Cables enter a hollow rotating shaft at the back of a robot's elbow. They must be held still just before it, so that all the twisting happens inside the shaft.

Datum: the shaft's axis where it meets the housing's flat rear face.
- Two M6 threads in that face, 40 mm above the axis and 9 mm to each side.
- The bundle is 13 to 16 mm thick and runs along the axis. Hold it 35 mm behind the face.
- The shaft turns ±200°, and the cable may be drawn into it with up to 50 N.
- Cables arrive from below and from the sides, so the support should come from above.
- It sits under a hood, dry.
- 1,000 a year.

The screws are above the shaft and the bundle is on its axis, so the bracket steps down and back from the face. One strip of 2 mm DC01 does it with two bends. It is laser-cut, tumbled and zinc plated.

The foot is 34 mm wide for the two 6.6 mm holes. A sloping web narrows from there to 14 mm, and a level tongue of that width lies just over the bundle. The tongue's end widens to 20 mm, so that a cable tie cannot slip off.

A 50 N pull into the shaft acts about 27 mm below the upper bend. That gives 50 × 27 / (34 × 2² / 6) = 60 MPa, and the pull presses the foot's lower edge against the housing.

The model, in FreeCAD:

```python
"""J4 cable bracket. The shaft's axis meets the housing's rear face at (93, 0, 150); x runs into the shaft, z up."""

import math
import FreeCAD as App
import Part
from FreeCAD import Vector

X = Vector(1, 0, 0)
Y = Vector(0, 1, 0)
Z = Vector(0, 0, 1)
ROLL_OFFSET = 150
CLEAR = {3: 3.4, 4: 4.5, 5: 5.5, 6: 6.6, 8: 9, 10: 11, 12: 13.5, 16: 18}
ROLL_REAR = 93
ROLL_BRACKET_SCREWS = [(-9, 190), (9, 190)]


def panel(corners, way):
    """One flat of the folded piece. The metal lies on the side that way points to."""
    return Part.Face(Part.makePolygon(corners + corners[:1])).extrude(way * thickness)


def bend(start, way, width, angle):
    """Bends have an inner radius of one thickness."""
    side = Y * (width / 2)
    inner = start + way * thickness
    edge = Part.Face(Part.makePolygon([start - side, start + side, inner + side, inner - side, start - side]))
    return edge.revolve(start + way * (2 * thickness), Y, angle)


ROLL_TIE_X, ROLL_KNEE_X, ROLL_TONGUE = 58, 70, ROLL_OFFSET + 9
thickness = 2
bottom, top = 178, 198
width, tongue_width = 34, 14

# The slope between the two bends, with the set-back of each bend
hinge = Vector(ROLL_REAR, 0, bottom)
knee = Vector(ROLL_KNEE_X, 0, ROLL_TONGUE)
length = (knee - hinge).Length
along = (knee - hinge) * (1 / length)
way = Vector(along.z, 0, -along.x)
angle = math.degrees(math.atan2(-along.x, -along.z))
back = 2 * thickness * math.tan(math.radians(angle) / 2)
knee_back = 2 * thickness * math.tan(math.radians(90 - angle) / 2)

# Plate on the housing's rear face
plate = Part.makeBox(thickness, width, top - bottom - back,
                     Vector(ROLL_REAR - thickness, -width / 2, bottom + back))
for y, z in ROLL_BRACKET_SCREWS:
    plate = plate.cut(Part.makeCylinder(CLEAR[6] / 2, thickness + 2, Vector(ROLL_REAR - thickness - 1, y, z), X))

# Tapered slope, with bend reliefs at the knee
relief = length - knee_back - thickness
taper = (width - tongue_width) / 2 / length
half = [(back, width / 2 - taper * back),
        (relief, width / 2 - taper * relief),
        (relief, tongue_width / 2),
        (length - knee_back, tongue_width / 2)]
slope = panel([hinge + along * d + Y * y for d, y in half]
              + [hinge + along * d - Y * y for d, y in reversed(half)], way)

# Tongue, with a head that keeps a cable tie from sliding off
tip = ROLL_TIE_X - 11
neck = tip + 6
side = [(ROLL_KNEE_X - knee_back, tongue_width / 2),
        (neck, tongue_width / 2),
        (neck, tongue_width / 2 + 3),
        (tip, tongue_width / 2 + 3)]
tongue = panel([Vector(x, y, ROLL_TONGUE) for x, y in side]
               + [Vector(x, -y, ROLL_TONGUE) for x, y in reversed(side)], Z)
for x, radius in [(neck, 1), (tip, 2)]:
    tongue = tongue.makeFillet(radius, [e for e in tongue.Edges
                                        if e.BoundBox.ZLength > thickness / 2 and abs(e.CenterOfMass.x - x) < 0.01])

bends = [bend(hinge + Z * back, -X, width, angle),
         bend(knee - along * knee_back, way, tongue_width, 90 - angle)]

result = plate.multiFuse([bends[0], slope, bends[1], tongue]).removeSplitter()
Part.show(result)
```
